Behind the 1.9 mm steel rim of a welding table, this piece guides one 7.94 mm leg of a sliding pull handle and ends its stroke. It is fixed for good to the rim's inner face, round an 8.5 mm hole whose centre is 8.25 mm from the start of the rim's bend, and it seats a return spring of 14.5 mm outside and 12.1 mm inside diameter, which is 55 mm long at rest and has 11 coils of 1.2 mm wire. After 35 mm of travel an M8 washer on the leg must meet this piece before the coils shut, with up to 170 N if a skewed pull falls on one leg; it works in damp, and 40,000 are needed a year.

The spring is 55 mm long at rest and the handle travels 35 mm, so a 20 mm sleeve inside the spring meets the washer at the right moment. The coils would only touch at about 13 mm. The pull presses the sleeve against the rim, so the weld hardly works, and 170 N over 38 mm² is only 4.4 MPa.

Fit decides the diameters. The 8.5 mm bore matches the rim's hole and, over 21.5 mm, lets the leg tilt about 1.5 degrees; the thin rim alone would let it lean far more. The 11 mm outside leaves 0.55 mm all round inside the spring. A 15 mm flange, 1.5 mm thick, seats the centred spring, yet stays on the flat of the rim. Pushed to one side, the spring overhangs the flange by 0.3 mm, so the weld round its edge must stay below the flange's face.

Turned from 15 mm bar, three quarters of the metal would be swarf. Cold heading upsets the flange and extrudes the sleeve from a small slug, and low-carbon C10C welds well. Zinc goes on after welding.

The model, in OpenSCAD:

```openscad
// Handle stop. Its flange is welded to the rim; its sleeve guides the handle's leg, and takes the pull before the coils shut.
// Origin on the flange's face that seats the spring, 1.5 mm from the rim's inner face; z points away from the rim.

$fn = 96;

handle_hole = 8.5;
handle_travel = 35;
spring_fitted = 55;
stop_d = 11;
stop_bore = handle_hole;
stop_l = spring_fitted - handle_travel;
stop_flange_d = 15;
stop_flange_t = 1.5;
eps = 0.01;

module bush() {
    difference() {
        union() {
            translate([0, 0, -stop_flange_t])
                cylinder(d = stop_d, h = stop_flange_t + stop_l);
            translate([0, 0, -stop_flange_t])
                cylinder(d = stop_flange_d, h = stop_flange_t);
        }
        translate([0, 0, -stop_flange_t - eps])
            cylinder(d = stop_bore, h = stop_flange_t + stop_l + 2 * eps);
    }
}

bush();
```
